- A rocking arm that joins a robot's drive wheel and front castor. Same part left and right, 100 a year.
- Datum: floor below the wheel's axle; y rearward, z up.
- Pivot at y −36, z 57: 15 mm shaft, two pressed-in bushes 17 mm outside and 12 long, with 23 x 1 flanges.
- Wheel axle at y 0, z 82.5: 16 mm diameter, with a flat 6.5 mm below its centre. It must come out downward. A cap 42 mm long clamps the flat with four M6 screws, 16 x 28 mm apart.
- Castor: M10 x 15 stem at y −110, seat at z 70.
- Swing ±8°, ended by pads whose tops lie at z 78, at y −71 and 40.
- Width available: 35 mm.
- Tyre load 163 N, 72 mm outboard of the arm's middle; castor 92 N; motor torque 15 N m.

Pivot, axle and castor seat must keep their places to one another, so I cut the arm from one sawn aluminium block, 30 mm thick. The whole outline is a side view, milled in one clamping with the block held by screws through three 5.5 mm holes.

The axle lies in a slot that is open below, with 13.5 mm of metal over it. Beside it, M6 threads 18 mm deep take the cap. The nose is 34 mm high, for an M10 thread 20 mm deep.

The undersides of arm and tail slope by 8°, so each lands flat on its pad instead of digging in with an edge.

The wheel's overhang tilts the arm on its shaft. Two bushes 19 mm apart take 163 × 72/19 = 618 N from that, and 127 N of the weight. This presses at about 4.5 MPa, which is light for such linings. Their bores are 17 H7 with a wide lead-in for pressing.

The model, in build123d:

```python
"""Axle carrier."""

import functools
import math
from build123d import *

SIDES = (-1, 1)
CLEAR = {3: 3.4, 4: 4.5, 5: 5.5, 6: 6.6, 8: 9}  # clearance holes
END_THREAD = 18
PLATE_Z = 70
PLATE_T = 4
FLOOR = PLATE_Z + PLATE_T
FRONT_CASTOR = dict(d=50, w=18, h=70, stem=(10, 15), t=2, trail=22, hub=22, axle=6, race=36, race_h=4, king=12)
FRONT_CASTOR_Y = -110
TYRE_D = 165
AXLE_Z = TYRE_D / 2
AXLE_D = 16
PIVOT_Y, PIVOT_Z, SWING = -36, 57, 8
BUSH_D = 17
BUSH_T = 1
CARRIER_W = 30
CARRIER_TOP = 104
CARRIER_R = 5.5
CARRIER_NOSE, CARRIER_BOSS, CARRIER_SEAT_Z, CARRIER_HEEL, CARRIER_TAIL, STEM_THREAD = 26, 26, 80, 24, 50, 20
CARRIER_HOLES = [(y, 95) for y in (-80, PIVOT_Y, 32)]  # it is screwed down by these while its outline is milled
BUFFER_T = 4
CLAMP_SCREWS = (16, 28)


def grid(pitch, centre=(0, 0)):
    """The four corners of a hole pattern."""
    return [(centre[0] + i * pitch[0] / 2, centre[1] + j * pitch[1] / 2) for i in SIDES for j in SIDES]


UP = (Align.CENTER, Align.CENTER, Align.MIN)


def seat(at, way):
    """The place of a screw or unit that bears at a point and faces one way."""
    return Plane(origin=at, z_dir=way).location


def outline(*corners):
    """A sketch through corners (x, y) or (x, y, radius)."""
    ends = []
    for k, corner in enumerate(corners):
        here, radius = Vector(*corner[:2]), corner[2] if len(corner) > 2 else 0
        back, on = ((Vector(*corners[j][:2]) - here).normalized() for j in (k - 1, (k + 1) % len(corners)))
        half = math.radians(back.get_angle(on)) / 2
        reach = radius / math.tan(half)
        ends.append((here + back * reach, here + (back + on).normalized() * (radius / math.sin(half) - radius), here + on * reach)
                    if radius else (here,))
    with BuildSketch() as sketch:
        with BuildLine():
            for before, corner in zip(ends[-1:] + ends, ends):
                Line(before[-1], corner[0])
                if len(corner) > 1:
                    ThreePointArc(*corner)
        make_face()
    return sketch.sketch


def carrier_outline():
    """The rocker from the side. Arm and tail slope so that each lies flat on its buffer at the end of the swing."""
    def under(y):
        swing = math.radians(SWING)
        return y, PIVOT_Z + (FLOOR + BUFFER_T - PIVOT_Z) / math.cos(swing) + abs(y - PIVOT_Y) * math.tan(swing)
    (nose, neck), (near, far) = ([middle + side * wide / 2 for side in SIDES]
                                 for middle, wide in ((FRONT_CASTOR_Y, CARRIER_NOSE), (PIVOT_Y, CARRIER_BOSS)))
    keel, keel_r = PIVOT_Z - CARRIER_BOSS / 2, CARRIER_BOSS / 2 - 1
    with BuildSketch() as sketch:
        add(outline((nose, FRONT_CASTOR["h"]), (neck, FRONT_CASTOR["h"]), (*under(neck), CARRIER_R), (*under(near), CARRIER_R),
                    (near, keel, keel_r), (far, keel, keel_r), (far, CARRIER_SEAT_Z, CARRIER_R), (CARRIER_HEEL, CARRIER_SEAT_Z),
                    (*under(CARRIER_HEEL), CARRIER_R), (*under(CARRIER_TAIL), 2), (CARRIER_TAIL, CARRIER_TOP, 4), (nose, CARRIER_TOP, 4)))
        with Locations((0, AXLE_Z - AXLE_D / 2)):
            SlotCenterToCenter(AXLE_D, AXLE_D, rotation=90, mode=Mode.SUBTRACT)
    return sketch.sketch


@functools.cache
def make_axle_carrier():
    with BuildPart() as part:
        with BuildSketch(Plane.YZ):
            add(carrier_outline())
            with Locations(*CARRIER_HOLES):
                Circle(CLEAR[5] / 2, mode=Mode.SUBTRACT)
        extrude(amount=CARRIER_W / 2, both=True)
        with Locations(*[seat((side * CARRIER_W / 2, PIVOT_Y, PIVOT_Z), (side, 0, 0)) for side in SIDES]):
            CounterSinkHole(BUSH_D / 2, BUSH_D / 2 + BUSH_T, counter_sink_angle=90)  # H7
        with Locations(*[(x, y, CARRIER_SEAT_Z) for x, y in grid(CLAMP_SCREWS)]):
            Cylinder(6 / 2, END_THREAD, align=UP, mode=Mode.SUBTRACT)
        with Locations((0, FRONT_CASTOR_Y, FRONT_CASTOR["h"])):
            Cylinder(FRONT_CASTOR["stem"][0] / 2, STEM_THREAD, align=UP, mode=Mode.SUBTRACT)
    return part.part


result = make_axle_carrier()
```
